Inner half of a flat gearbox in a toy dog's right hind leg. It shows under the paw. Yearly need: 100,000.

Datum: the wheel's axle, at the plane where the cover closes the box; depths run inward from there.
- Wheel axle: steel, 2 mm, turning, reaching 5.2 deep; its gear is 17.7 mm across, 3.9 deep.
- Three fixed 1.5 mm pins, reaching 7.6 deep: 1.5 back, 10.9 up (gear 13.7 mm, 1.9 deep, its pinion 3.9); 2.2 back, 19.9 up (gear 11.7 mm, on the cover's side; its pinion ends 1.9 deep); 0.3 forward, 27.5 up (gear 11.6 mm, 4 deep).
- Motor: 15.5 mm round with flats 12 mm apart, 18.6 mm long, its axis in the datum plane. It points at the last pin from above, leaning 22° forward, its face 8.8 mm away.
- Outer leg shell: a 4.6 mm post 20.1 forward, 45.4 up; a 2.3 mm screw 11.6 forward, 9.1 up.
- Inner leg shell: a screw 3.9 forward, 9.6 up, from a tube ending 8.8 deep. A second tube ends over the post, 5.3 deep, and a rib lies across the box's back, 5.3 deep and 23.4 up; they keep the box shut. Another rib lies on the motor's flat, 6 deep.
- Tooth forces about 3 N.

Small forces and many seats make this a thin ABS moulding: a tray 5.3 mm deep with a 1.2 mm floor, and walls that follow the gears, about half a millimetre off their tips. That keeps the foot that shows under the paw small.

The pins are not pressed. They lie in blind holes of 1.55 mm, and the cover will shut them in. Their holes are deeper than the floor is thick, so bosses 3.6 mm across stand on its outer side and give each pin about 3.5 mm of seat or more. Inside, a 2.1 mm high boss holds the middle gear up at its level. The wheel's axle turns in a 2.2 mm hole.

Half of the motor lies in a bed in the tray, with a notch for its soldered tabs. The bed has no floor: the motor's flat lies 6 mm deep, so it stands 0.7 mm out of the tray's back, against the inner shell's rib. The bed's round sides keep the motor from falling through. The post passes through a 4.75 mm hole, an ear in the toe takes the outer shell's screw, and a 4.6 mm boss on the back takes the inner shell's. Inside, the floor's edge is rounded by 0.5 mm.

The model, in build123d:

```python
"""Wheel case right, drawn as its left twin and mirrored at the end.

The axes are the dog's: x runs back, y to its right from its middle, and z up from the ground.
The brief's datum lies at (71.5, 47.8, 12), or at y = -47.8 in the left twin."""

import math
from functools import cache
from build123d import *

WHEEL = (71.5, 12)
DRAFT = 0.6
TAPER = math.tan(math.radians(DRAFT))
Y = Vector(0, 1, 0)


def heading(angle):
    """The direction in the side view, from +x toward +z."""
    return Vector(math.cos(math.radians(angle)), 0, math.sin(math.radians(angle)))


def side(xz, y=0):
    return Vector(xz[0], y, xz[1])


def step(xz, length, angle):
    return xz[0] + length * math.cos(math.radians(angle)), xz[1] + length * math.sin(math.radians(angle))


def peg(at, way, d, length, draft=DRAFT):
    """Round, d across at its start, and growing by the draft along its way."""
    far, plane = d + 2 * length * math.tan(math.radians(draft)), Plane(at, z_dir=way)
    return Solid.make_cone(d / 2, far / 2, length, plane) if draft else Solid.make_cylinder(d / 2, length, plane)


def blade(at, way, along, width, thick, length, draft=DRAFT):
    """Oblong, width by thick at its start, and growing by the draft along its way."""
    more = length * math.tan(math.radians(draft))
    wedge = Solid.make_wedge(width, length, thick, -more, -more, width + more, thick + more)
    return Plane(at, x_dir=along, z_dir=Vector(along).cross(way)).location * Pos(-width / 2, 0, -thick / 2) * wedge


PILOT = 1.85
CLEAR = 2.5
BOSS = 4.6


def pilot_hole(at, way, depth):
    return peg(at - way, way, PILOT + 2 * TAPER, depth + 1, -DRAFT)


MODULE = 0.5
PIN_D, FINE_PIN_D = 2, 1.5
RUNNING, JOURNAL = 0.1, 0.2  # play of a gear on its steel pin, and of a journal in a moulding


def centres(a, b, module=MODULE):
    return (a + b) * module / 2


def tip(teeth, shift=0, module=MODULE):
    return (teeth / 2 + 1 + min(shift, 0.6 * shift)) * module


TAB_ROOM = 3.2
FINE_PINION, CROWN, UPPER, LOWER, FINAL = 10, 20, 22, 26, 34
LOWER_AT = step(WHEEL, centres(FINAL, FINE_PINION), 82)
UPPER_AT = step(LOWER_AT, centres(LOWER, FINE_PINION), 86)
CROWN_AT = step(UPPER_AT, centres(UPPER, FINE_PINION), 108)
DRIVE_RISE, DRIVE_FACE = 112, 8.8  # the motor's direction, and its face from the crown gear's axle
CASE_Y = -42.5
CASE_SEAM = -47.8
CASE_WALL = 1.2
CASE_FILLET = 0.5
FINE_STEP = 2
FLAT_MOTOR_D = 15.5
FLAT_MOTOR_L = 18.6
FLAT_MOTOR_BOSS = (4.7, 1.3)
FINE_PIN_Y, LONG_PIN, SHORT_PIN = CASE_Y + 2.3, 12, 8  # the gears' pins are shut in between case and cover
CASE_LUG = step(step(CROWN_AT, 24, DRIVE_RISE), 11.6, DRIVE_RISE + 90)
PAW_SCREW = (67.6, 21.6)
PAW_MEET = -39
CASE_SCREW, CASE_EAR_D = (59.9, 21.1), 4.8  # this screw holds the gearbox to the outer shell


def slab(face, y0, y1, draft=DRAFT):
    """A face of the side view, drawn from y0 to y1, where it is smaller by the draft."""
    way = Y * math.copysign(1, y1 - y0)
    face = face if face.normal_at().dot(way) > 0 else -face
    return Solid.extrude_taper(Pos(0, y0, 0) * face, way * abs(y1 - y0), draft)


def dished(solid, y, radius):
    """Rounds the edges of a solid's floor, which lies at y."""
    return solid.fillet(radius, solid.edges().filter_by(lambda e: all(abs((e @ t).Y - y) < 0.001 for t in (0, 0.5, 1))))


DRIVE_AT = Plane(side(step(CROWN_AT, DRIVE_FACE, DRIVE_RISE), CASE_SEAM), x_dir=heading(DRIVE_RISE - 90), z_dir=-heading(DRIVE_RISE))
FINE_AXLES = ((LOWER_AT, LOWER), (UPPER_AT, UPPER), (CROWN_AT, CROWN + 2))


def case_outline(more, axles=((WHEEL, FINAL), *FINE_AXLES), motor=True):
    """Round the gears, the motor's pinion and the motor."""
    flat = lambda xz: Plane(side(xz), x_dir=heading(DRIVE_RISE), z_dir=Y)
    faces = [Face(Wire.make_circle(tip(teeth) + 0.3 + more, flat(p))) for p, teeth in axles]
    faces.append(Face.make_rect(7.3 + more, 7 + 2 * more, flat(step(CROWN_AT, 3.65 + more / 2, DRIVE_RISE))))
    if motor:
        faces.append(Face.make_rect(FLAT_MOTOR_L + 3, FLAT_MOTOR_D + 2.6, flat(step(CROWN_AT, DRIVE_FACE + FLAT_MOTOR_L / 2, DRIVE_RISE))))
        faces.append(Face(Wire.make_circle(BOSS / 2 + 1.3, flat(CASE_LUG))))
    return faces[0].fuse(*faces[1:]).clean().face()


def drive_pocket(way):
    """The motor's bed in the case (way = 1) or in the cover, with a notch for its soldered tabs."""
    middle = DRIVE_AT.offset(-FLAT_MOTOR_L / 2).origin
    bed = peg(middle - DRIVE_AT.z_dir * 12, DRIVE_AT.z_dir, FLAT_MOTOR_D + 0.1, 24, 0) & blade(middle - Y * way, Y * way, DRIVE_AT.z_dir, FLAT_MOTOR_L + 0.24, 20, 6.8, -DRAFT)
    notch = blade(DRIVE_AT.offset(-FLAT_MOTOR_L - 1).origin - Y * way, Y * way, DRIVE_AT.z_dir, 4, FLAT_MOTOR_D - 1.5, 1 + TAB_ROOM / 2, -DRAFT)
    return [bed, notch, peg(DRIVE_AT.offset(2.5).origin, -DRIVE_AT.z_dir, FLAT_MOTOR_BOSS[0] + 0.1, FLAT_MOTOR_L + 5, 0)]


def case_ear(way):
    """Case and cover each have an ear for the screw in the toe."""
    at = side(CASE_SCREW, CASE_SEAM)
    return peg(at, Y * way, CASE_EAR_D, CASE_WALL, -2) + blade(at + heading(-20) * 2.5, Y * way, heading(-20), 5, CASE_EAR_D - 0.2, CASE_WALL, -2)


def case_holes(journal):
    return [peg(side(p, CASE_Y + 1), -Y, d, 12, draft) for p, d, draft in ((WHEEL, journal + JOURNAL, 0), (CASE_LUG, BOSS + 0.15, DRAFT), (CASE_SCREW, CLEAR, 0))]


def pin_seats(more=0):
    """The blind holes of the gears' pins, through case and cover."""
    return [peg(side(p, FINE_PIN_Y + RUNNING + more), -Y, FINE_PIN_D + RUNNING / 2 + 2 * more, (SHORT_PIN if p == LOWER_AT else LONG_PIN) + 2 * (RUNNING + more), 0) for p, _ in FINE_AXLES]


@cache
def make_wheel_case_left():
    floor, room = CASE_Y - CASE_WALL, case_outline(0, motor=False)
    with BuildPart() as case:
        add([slab(case_outline(CASE_WALL - 0.1), CASE_SEAM, CASE_Y, 1), case_ear(1), peg(side(PAW_SCREW, PAW_MEET), -Y, BOSS, PAW_MEET - CASE_Y + 0.5)])
        add(dished(slab(room.fillet_2d(CASE_FILLET + 0.3, room.vertices()), CASE_SEAM, floor), floor, CASE_FILLET), mode=Mode.SUBTRACT)
        add(peg(side(UPPER_AT, floor), -Y, 3.4, FINE_STEP + 0.1, 0))
        add([peg(side(p, FINE_PIN_Y + 1), -Y, 3.6, FINE_PIN_Y + 1 - CASE_Y) for p, _ in FINE_AXLES])
        add([*drive_pocket(1), *case_holes(PIN_D), *pin_seats(), pilot_hole(side(PAW_SCREW, PAW_MEET), -Y, 6)], mode=Mode.SUBTRACT)
    return case.part


make = make_wheel_case_left

with BuildPart() as twin:
    add(make().mirror(Plane.XZ))

result = twin.part
```
